- Job: closes the electronics and clamp housing on the lower back of a walking-aid exoskeleton.
- Datum: X from the middle, Y up from the hip axis, Z back from the seam.
- Base outline, corners (X, Y): (±87, -11), radius 26; (±97, 79), radius 13. A silicone gasket 2.3 high lies in a 1.8 room at the seam.
- Tapping screws 2.9 × 13 come from the base at (±70, 7) and (±44, 69). The base's posts end at Z -0.4.
- Bars 22 × 12 leave both sides at Y 46.5, Z 0, in gasket collars 1.5 thick.
- At (±72, 63.5), 16 mm clamp washers with 15 × 1 O-rings pass through and move 0.8. The rings sit at Z 17.8.
- Levers lie at Z 20 over X ±62 to ±82.
- A cable loop reaches Z 26 within X ±35.
- A 5 mm snap-in vent is needed.
- Outdoors, IP56, -10 to 45 °C. 1,500 a year.

The levers want a low cover and the cable loop a high one. So the cover has a shoulder at Z 20 and a middle hump to Z 31, whose inside at Z 29 clears the loop by 3 mm.

It is injection moulded in PC-ABS with 2 mm walls. The sides have 2 degrees of draft, the hump's rim 4, and inner corners are rounded by 1 mm. A raised X, 0.8 high, marks the hump.

The screw bosses reach down to Z -0.4 and land on the base's posts. The screws therefore can't crush the gasket, which stays squeezed by 0.5 in 2.3, about a fifth.

Each washer runs in a 16.5 bore, which squeezes the 1 mm O-ring to 0.75. A collar carries the bore down to Z 16.5. Its lead-in opens to 17.2, wider than the free ring's 17, and starts at Z 18.9, so a ring that rises to 18.6 is still in the bore.

The vent hole lies across the draw and is drilled afterwards.

CAD program (build123d, mm):

```python
"""Rear cover."""

import math
from functools import cache
from build123d import *

BAR_Z = 46.5
CASE = [(-87, -11, 26), (87, -11, 26), (97, 79, 13), (-97, 79, 13)]
CASE_WALL, BASE_WALL, CASE_DRAFT = 2, 3.4, 2  # the base's side wall is thicker, for the gasket's groove
SEAM_GAP = 0.8
SEAM_LIP = 0.5
GASKET_ROOM = 1.8
SEAM_FENCE = (1.2, 1.2)  # the groove's inner wall stands up inside the cover: thick, top
SHOULDER_Z, SHOULDER_BEVEL, HUMP_Z, HUMP_HALF = 20, 5, 31, 59
HUMP_FACETS = [((0, 66), 90, 45), ((0, 12), -90, 27), ((42, 44), 18, 27), ((42, 44), -17, 27), ((-42, 44), 162, 27), ((-42, 44), 197, 27)]  # point, facing, slope
CROSS_Y, EMBOSS = 38, 0.8
CROSS = [(19, 0, 1), (27.5, 12.5, 2), (20, 25.5, 2), (11.5, 25.5, 2), (5.5, 11, 2)]  # a quarter of the raised X
CASE_SCREWS = [(-70, 7), (70, 7), (44, 69), (-44, 69)]
VENT_ANGLE, VENT_Z, VENT_D = -35, 8, 5
COLLAR_WALL = 1.5
COLLAR_FROM = 89.5
COLLAR_TO = 96.5
BOSS_D = 6.2
PILOT_D = 2.3
BAR_H = 22
BAR_T = 12
BAR_CORNER = 4
LEVER_X = 72
LEVER_Y = 63.5
WASHER_BORE, WASHER_LEAD_IN, WASHER_COLLAR = 16.5, (1.1, 18, 0.3), (19.4, 16.5)  # lead-in: long, angle, radius; the collar inside the cover: across, lower end
LEVERS = [(s * LEVER_X, LEVER_Y) for s in (-1, 1)]


def polar(r, degrees, z=0):
    return Vector(r * math.cos(math.radians(degrees)), r * math.sin(math.radians(degrees)), z)


def tan(degrees):
    return math.tan(math.radians(degrees))


def facing(a, b):
    """The direction, in degrees, in which the tangent from circle a to circle b looks outward."""
    return math.degrees(math.atan2(b[1] - a[1], b[0] - a[0]) - math.acos((a[2] - b[2]) / math.dist(a[:2], b[:2])))


def hull(circles, inset=0):
    """The face inside a taut line that runs anticlockwise round circles (x, y, r); a negative r is a hollow corner."""
    circles = [(x, y, r - inset) for x, y, r in circles]
    ways = [facing(a, b) for a, b in zip(circles, circles[1:] + circles[:1])]
    edges = []
    for k, (x, y, r) in enumerate(circles):
        come, go, (nx, ny, nr) = ways[k - 1], ways[k], circles[(k + 1) % len(circles)]
        turn = (go - come) % 360 if r > 0 else -((come - go) % 360)
        if r:
            edges.append(Edge.make_three_point_arc(*(Vector(x, y) + polar(r, come + turn * f) for f in (0, 0.5, 1))))
        edges.append(Edge.make_line(Vector(x, y) + polar(r, go), Vector(nx, ny) + polar(nr, go)))
    return Face(Wire(edges))


def outline(corners, inset=0):
    """A polygon with rounded corners (x, y, radius), drawn in by inset."""
    if sum(a[0] * b[1] - b[0] * a[1] for a, b in zip(corners, corners[1:] + corners[:1])) < 0:
        corners = corners[::-1]
    points, circles = [Vector(*c[:2]) for c in corners], []
    for k, corner in enumerate(corners):
        come, go = (points[k] - points[k - 1]).normalized(), (points[(k + 1) % len(points)] - points[k]).normalized()
        side = math.copysign(1, come.cross(go).Z)
        r = side * max(corner[2] - side * inset, 0.2) if len(corner) > 2 and corner[2] else 0
        centre = points[k] + Vector(0, 0, 1).cross(come + go) / (1 + come.dot(go)) * (inset + r)
        circles.append((centre.X, centre.Y, r))
    return hull(circles)


def oblong(w, h, r=0, x=0, y=0):
    return [(x - w / 2, y - h / 2, r), (x + w / 2, y - h / 2, r), (x + w / 2, y + h / 2, r), (x - w / 2, y + h / 2, r)]


def prism(shape, sizes, z0, z1, inset=0, draft=0, on=Plane.XY):
    """An outline or hull from z0 to z1; with draft it narrows toward z1."""
    ends = [(z0, inset), (z1, inset + abs(z1 - z0) * tan(draft))]
    if not draft:
        return on * Solid.extrude(Pos(0, 0, z0) * shape(sizes, inset), (0, 0, z1 - z0))
    return on * Solid.make_loft([Pos(0, 0, z) * shape(sizes, i).outer_wire() for z, i in ends], ruled=True)


def peg(d, z0, z1, at=(0, 0), draft=0, on=Plane.XY):
    """A round boss or hole, d across at z0; with draft it narrows toward z1."""
    plane, height = Plane((*at, z0), (1, 0, 0), (0, 0, z1 - z0)), abs(z1 - z0)
    return on * (Solid.make_cone(d / 2, d / 2 - height * tan(draft), height, plane) if draft else Solid.make_cylinder(d / 2, height, plane))


def pilot(d, z0, z1, at):
    """The cored hole for a tapping screw, which enters at z0."""
    return peg(d + 0.1, z0, z1, at, 0.55)


def slope(point, z, looks, angle, inset=0):
    """A facet through point at height z that falls by angle toward the direction looks."""
    return Plane(Vector(*point, z), z_dir=polar(math.sin(math.radians(angle)), looks, math.cos(math.radians(angle)))).offset(-inset)


def below(solid, *planes):
    for plane in planes:
        solid = solid.split(plane, Keep.BOTTOM)
    return solid


def rounded(room, wall, mouth=(0, 0, -1)):
    """The room in a moulded shell, which opens toward mouth, with its corners rounded by half the wall"""
    room = room.solid()
    rim, faces = room.faces().sort_by(Axis((0, 0, 0), mouth))[-1].edges(), room.faces()
    beside = {edge: [face.normal_at(edge @ 0.5) for face in faces if edge in face.edges()] for edge in room.edges() if edge not in rim}
    return room.fillet(wall / 2, [edge for edge, normals in beside.items() if normals[0].get_angle(normals[-1]) > 10])


ACROSS = Plane.YZ  # sections of what runs across the housing: (up, back)
CASE_CORNER = (CASE[1][0] - CASE[1][2] * tan(45 - math.degrees(math.atan2(CASE[2][0] - CASE[1][0], CASE[2][1] - CASE[1][1])) / 2), CASE[1][1] + CASE[1][2])
VENT = Plane(Vector(*CASE_CORNER, VENT_Z) + polar(CASE[1][2] - VENT_Z * tan(CASE_DRAFT), VENT_ANGLE), (0, 0, 1), polar(1, VENT_ANGLE))


def bar_way(grow, x0, x1):
    return prism(outline, oblong(BAR_H, BAR_T, BAR_CORNER, BAR_Z), x0, x1, -grow, on=ACROSS)


def bar_notches():
    return [bar_way(COLLAR_WALL, s * (COLLAR_FROM - 1), s * (COLLAR_TO + 5)) for s in (1, -1)]


def along_seam(outer, inner, z0, z1):
    """A ring that follows the case's outline, between two insets."""
    return Solid.extrude(Pos(0, 0, z0) * (outline(CASE, outer) - outline(CASE, inner)).face(), (0, 0, z1 - z0))


def gasket_room():
    return along_seam(SEAM_LIP, BASE_WALL - SEAM_FENCE[0], -GASKET_ROOM / 2, GASKET_ROOM / 2)


def hump_skin(inset=0):
    rim = prism(outline, oblong(2 * HUMP_HALF, CASE[2][1] - CASE[1][1] - 3, 3 + inset / 2, 0, (CASE[2][1] + CASE[1][1]) / 2), 5, HUMP_Z - inset, inset, 4)
    return below(rim, *(slope(point, HUMP_Z, looks, angle, inset) for point, looks, angle in HUMP_FACETS))


def shoulder_skin(inset=0):
    start, edge = SEAM_GAP / 2 - bool(inset), SHOULDER_Z - SHOULDER_BEVEL - inset * tan(22.5)
    levels = [(start, inset + (start - SEAM_GAP / 2) * tan(CASE_DRAFT)), (edge, inset + edge * tan(CASE_DRAFT)), (SHOULDER_Z - inset, inset + edge * tan(CASE_DRAFT) + SHOULDER_Z - inset - edge)]
    return Solid.make_loft([Pos(0, 0, z) * outline(CASE, i).outer_wire() for z, i in levels], ruled=True)


def rear_cover_skin(inset=0):
    return shoulder_skin(inset).fuse(hump_skin(inset))


def washer_bore():
    """The cam washer's O-ring runs in it. The lead-in is wider than the ring and has both edges rounded, to ISO 3601-2"""
    (length, angle, blend), r = WASHER_LEAD_IN, WASHER_BORE / 2
    mouth = r + length * tan(angle)
    half = [(0, WASHER_COLLAR[1]), (r, WASHER_COLLAR[1]), (r, SHOULDER_Z - length, blend), (mouth, SHOULDER_Z, blend), (mouth + 1, SHOULDER_Z), (mouth + 1, SHOULDER_Z + 1), (0, SHOULDER_Z + 1)]
    return Solid.revolve(Plane.XZ * outline(half), 360, Axis.Z)


@cache
def make_rear_cover(vent=True):
    half = [(x, CROSS_Y - y, r) for x, y, r in CROSS[:0:-1]] + [(x, CROSS_Y + y, r) for x, y, r in CROSS]
    with BuildPart() as cover:
        add(rear_cover_skin())
        add(prism(outline, half + [(-x, y, r) for x, y, r in half[::-1]], HUMP_Z - 0.2, HUMP_Z + EMBOSS, -0.2, 35))
        add([rounded(skin(CASE_WALL), CASE_WALL) for skin in (shoulder_skin, hump_skin)], mode=Mode.SUBTRACT)
        add([*bar_notches(), gasket_room()], mode=Mode.SUBTRACT)
        for at in CASE_SCREWS:
            add(peg(BOSS_D, -SEAM_GAP / 2, HUMP_Z, at, -0.5) & rear_cover_skin(CASE_WALL / 2) + peg(BOSS_D + 1, -1, 1, at))
            add(pilot(PILOT_D, -SEAM_GAP / 2, 12.6, at), mode=Mode.SUBTRACT)
        with Locations(*LEVERS):
            add(peg(*WASHER_COLLAR, SHOULDER_Z - CASE_WALL * 3 / 4, draft=-3))
            add(washer_bore(), mode=Mode.SUBTRACT)
        if vent:
            add(peg(VENT_D, 1, -CASE_WALL - 1, on=VENT), mode=Mode.SUBTRACT)
    return cover.part


result = make_rear_cover()
```
